A gripper's two pistons work in series on one rod. This body holds the lower piston and closes the upper cylinder. Datum: centre of its base, Z up, mm.

- Upper body: base at Z 26.5, with a recess 54.6 wide and 6.5 deep, then a 51 × 38 oval bore. Its piston must stop with its stepped edge at Z 36.
- Lower piston: 50.7 × 37.7 oval, underside Z 8, hub face Z 14, rising 9.4. It must never take the stop.
- Rod: 13.92, on the axis, sealed between the cylinders.
- Cover below: 54.4 wide, 6.3 thick. Its four M4 screws pass at (±16.9, 21.25) and (±16.3, −21.4).
- Air: opening at (24, −15), closing at (−24, 15), direct ports at (±31.5, 0). The upper body's second opening gallery, at (24, 15), must also reach the room under its piston.
- Adapter: M8 threads that also pass M6, on 66 × 38; two 10 mm sleeves, at (33, 19) and (−33, −19). Two more centre the upper body at the same places.
- Seals: a 14 × 2 O-ring on the rod, 1.5 mm gaskets on the cover and under the upper body, 3 × 1.5 O-rings where the direct ports enter the upper body.
- Switches: round 4 mm, in slots that go on from the upper body's at (±3.5, −23.5). Its end slots, at (±39, 0), take no switch, but go on too.
- Loads: 6 bar on either side; 4,000 N upward pull.
- 1,000 a year.

The body is a cylinder below and a plug above. I mill it from one block of 7075-T6, since M8 threads in its base may carry the whole 4,000 N, and hard-anodise it for the running piston.

A 6.5 mm tongue fills the upper recess with 0.1 mm a side. On it stands a 3 mm rim that enters the upper bore and ends at Z 36, where it stops the upper piston. Inside the rim a dish, 2 mm into the tongue, spreads the opening air.

Between that dish and the lower ceiling the partition is 3 mm thick. Taken as a clamped strip across the 38 mm bore, it sees 0.6 × 38² / (2 × 3²) = 48 MPa, which is modest for this alloy.

The rod's boss ends at Z 23.7, 0.3 mm above the lower piston's highest hub face, so that piston never lands. The M8 threads are 16 mm deep, and their 6.8 mm core holes run on through for M6 screws.

The part in build123d (millimetres):

```python
"""Booster."""

import math
from collections import namedtuple
from build123d import *

Thread = namedtuple("Thread", "d pitch core depth drilled")
DRILL_POINT = 140
EDGE = 0.2
LEAD_IN = 0.3
THICK = 50
BODY_L = 81
BOOSTER_H = 26.5
RECESS_L, RECESS_H, TONGUE_GAP = 54.6, 6.5, 0.1  # recess and tongue are each finished in one clamping, to 0.02 in height
JAW_STROKE = 5
RAMP = 28
STROKE = JAW_STROKE / math.tan(math.radians(RAMP))
BORE_L, BORE_W, CEILING_Z = 51, 38, 28
BORE_LEAD, BORE_LEAD_ANGLE = 1.5, 20  # the mouth is wider than the piston's free seal
ROD_BORE = 14
BOSS_D = 21
ROD_GROOVE_D = 17.3
ROD_GROOVE_W = 2.6
ROD_GROOVE_Z = 26.6
GASKET_WEB = 1.5
GASKET_GAP = 0.1
GASKET_HOLE = 3.4
SEAT_DEPTH, SEAT_OUT = 1.15, 1.8  # with the rim, a closed groove: it squeezes the gasket by 23% and backs it all round
SEAT_R = GASKET_HOLE / 2 + GASKET_WEB + GASKET_GAP
RIM_H, RIM_W, RIM_PLAY, STOP_CLEAR = 3, 2.5, 0.1, 0.3
DISH_DEPTH = 2
AIR_GROOVE_W = 3.2
PISTON_H = 9
PISTON_DISH = 3
PISTON_STEP_H = 1.5
PISTON_Z = RECESS_H + RIM_H - PISTON_STEP_H
HUB_H = PISTON_H - PISTON_DISH
BOSS_Z = PISTON_Z + HUB_H + STROKE
TONGUE_Z = BOOSTER_H + RECESS_H
MOUNT_X = 33
MOUNT_Y = 19
MOUNT_THREAD = Thread(8, 1.25, 6.8, 16, BOOSTER_H)
SLEEVE_SEAT = 10
SLEEVE_SEAT_H = 3
TIE_X = 16.9
TIE_Y = 21.25
TIE_HOLE = 4.3
FRONT_TIE_X, FRONT_TIE_Y = 16.3, 21.4  # the front pair stands between the upper body's front air ports and the gasket seat
PLUG_THREAD = Thread(5, 0.8, 4.2, 6.7, 10.5)
CROSS_Z = 26
GALLERY_D, GALLERY_X, GALLERY_Y, GALLERY_OVER, CROSS_DEPTH = 3, 24, 15, 1, 21
DIRECT_X = 31.5
CROSSING_SEAT_D = 6.6
CROSSING_SEAT_H = 1.15
SLOT_D, SLOT_IN = 4.2, 1.5
FRONT_SLOT_X = 3.5


def corners(x, y):
    return [(x, y), (-x, y), (-x, -y), (x, -y)]


MOUNTS = corners(MOUNT_X, MOUNT_Y)
SLEEVES = MOUNTS[::2]
TIES = corners(TIE_X, TIE_Y)[:2] + corners(FRONT_TIE_X, FRONT_TIE_Y)[2:]
GALLERIES = OPEN_REAR, CLOSE_REAR, CLOSE_FRONT, OPEN_FRONT = corners(GALLERY_X, GALLERY_Y)
DIRECTS = [(DIRECT_X, 0), (-DIRECT_X, 0)]
FRONT_SLOTS = [(x, SLOT_IN - THICK / 2) for x in (FRONT_SLOT_X, -FRONT_SLOT_X)]
END_SLOTS = [(side * (BODY_L / 2 - SLOT_IN), 0) for side in (1, -1)]
CROSS_DRILLING = (-GALLERY_X, CROSS_Z)
UP = (Align.CENTER, Align.CENTER, Align.MIN)
DOWN = (Align.CENTER, Align.CENTER, Align.MAX)


def on_top(points, z):
    return [Pos(x, y, z) for x, y in points]


def on_base(points, z=0):
    return [Pos(x, y, z) * Rot(180, 0, 0) for x, y in points]


def on_rear(points, sunk=0):
    return [Pos(x, THICK / 2 - sunk, z) * Rot(-90, 0, 0) for x, z in points]


def point_height(d):
    return d / 2 / math.tan(math.radians(DRILL_POINT / 2))


def bored(d, depth, lead=0.0):
    Cylinder(d / 2, depth, align=DOWN, mode=Mode.SUBTRACT)
    if lead:
        Cone(d / 2, d / 2 + lead, lead, align=DOWN, mode=Mode.SUBTRACT)


def drilled(d, depth):
    bored(d, depth)
    with Locations((0, 0, -depth)):
        Cone(0, d / 2, point_height(d), align=DOWN, mode=Mode.SUBTRACT)


def tapped(thread, lead=EDGE):
    bored(thread.d, thread.depth, lead)
    drilled(thread.core, thread.drilled)


def oval(inset=0.0, z=0.0):
    with BuildSketch(Plane.XY.offset(z)) as sketch:
        SlotOverall(BORE_L - 2 * inset, BORE_W - 2 * inset)
    return sketch.sketch


def tongue(gap, z):
    """The recess in a body's base, or what lies in it with that gap."""
    with BuildSketch(Plane.XY.offset(z)) as sketch:
        Rectangle(RECESS_L - 2 * gap, THICK)
    return sketch.sketch


def gasket_seat(inset=0.0, z=0.0):
    """It follows the bore along both sides, and takes in the four galleries at the ends."""
    with BuildSketch(Plane.XY.offset(z)) as sketch:
        add(oval(inset - SEAT_OUT))
        Rectangle(2 * GALLERY_X, THICK, mode=Mode.INTERSECT)
        RectangleRounded(RECESS_L - 2 * inset, 2 * (GALLERY_Y + SEAT_R - inset), SEAT_R - inset)
    return sketch.sketch


def air_groove_end(gallery):
    """Where the groove from a gallery has passed the rim."""
    centre = Vector((BORE_L - BORE_W) / 2, 0)
    end = centre + (Vector(gallery) - centre).normalized() * (BORE_W / 2 - RIM_W - AIR_GROOVE_W)
    return end.X, end.Y


def dish(galleries, z):
    """The hollow under a piston, with the grooves that feed it."""
    with BuildSketch(Plane.XY.offset(z)) as sketch:
        add(oval(RIM_PLAY + RIM_W))
        for gallery in galleries:
            SlotCenterPoint((Vector(gallery) + Vector(air_groove_end(gallery))) / 2, gallery, AIR_GROOVE_W)
    return sketch.sketch


def break_side_edges(part, below=math.inf):
    """The fine bevels that mark the seams on both broad faces."""
    sides = part.faces().filter_by(Plane.XZ).filter_by(lambda face: abs(abs(face.center().Y) - THICK / 2) < 1e-6)
    chamfer([edge for face in sides for edge in face.outer_wire().edges() if edge.center().Z < below], EDGE)


def cylinder_features(boss_z, rod_top):
    """Gasket seat, oval bore, rod boss and seal groove, as the upper body and this one share them."""
    extrude(gasket_seat(z=RECESS_H), SEAT_DEPTH, mode=Mode.SUBTRACT)
    mouth = RECESS_H + SEAT_DEPTH
    extrude(oval(z=mouth), CEILING_Z - mouth, mode=Mode.SUBTRACT)
    extrude(oval(-BORE_LEAD * math.tan(math.radians(BORE_LEAD_ANGLE)), mouth), BORE_LEAD, taper=BORE_LEAD_ANGLE, mode=Mode.SUBTRACT)
    with Locations((0, 0, boss_z)):
        Cylinder(BOSS_D / 2, CEILING_Z - boss_z, align=UP)
    with Locations(*on_base([(0, 0)], boss_z), (0, 0, rod_top)):
        bored(ROD_BORE, rod_top - boss_z, LEAD_IN)
    with Locations((0, 0, ROD_GROOVE_Z)):
        Cylinder(ROD_GROOVE_D / 2, ROD_GROOVE_W, mode=Mode.SUBTRACT)


with BuildPart() as booster:
    Box(BODY_L, THICK, BOOSTER_H, align=UP)
    extrude(tongue(TONGUE_GAP, BOOSTER_H), RECESS_H)
    extrude(tongue(0, 0), RECESS_H, mode=Mode.SUBTRACT)
    break_side_edges(booster)

    # The rim enters the main bore, and stops the main piston
    extrude(oval(RIM_PLAY, TONGUE_Z), RIM_H)
    chamfer(booster.faces().sort_by(Axis.Z)[-1].edges(), LEAD_IN)
    extrude(dish([OPEN_FRONT, OPEN_REAR], TONGUE_Z - DISH_DEPTH), DISH_DEPTH + RIM_H, mode=Mode.SUBTRACT)
    cylinder_features(BOSS_Z + STOP_CLEAR, TONGUE_Z - DISH_DEPTH)

    with Locations(*on_base(MOUNTS)):
        bored(MOUNT_THREAD.d, MOUNT_THREAD.depth, EDGE)
        bored(MOUNT_THREAD.core, BOOSTER_H)
    with Locations(*on_base(SLEEVES), *on_top(SLEEVES, BOOSTER_H)):
        bored(SLEEVE_SEAT, SLEEVE_SEAT_H, EDGE)
    with Locations(*on_base(TIES)):
        bored(TIE_HOLE, TONGUE_Z)
    with Locations(*on_base(FRONT_SLOTS + END_SLOTS)):
        bored(SLOT_D, TONGUE_Z)

    # Air: direct ports, the opening gallery, the closing gallery and its cross-drilling
    with Locations(*on_base(DIRECTS)):
        tapped(PLUG_THREAD)
    with Locations(*on_top(DIRECTS, BOOSTER_H)):
        bored(CROSSING_SEAT_D, CROSSING_SEAT_H)
        bored(GALLERY_D, BOOSTER_H)
    with Locations(*on_top([OPEN_FRONT], TONGUE_Z)):
        bored(GALLERY_D, TONGUE_Z)
    with Locations(*on_top([CLOSE_REAR], TONGUE_Z)):
        drilled(GALLERY_D, TONGUE_Z - CROSS_Z + GALLERY_OVER)
    with Locations(*on_rear([CROSS_DRILLING])):
        tapped(PLUG_THREAD)
        drilled(GALLERY_D, CROSS_DEPTH)

result = booster.part
```
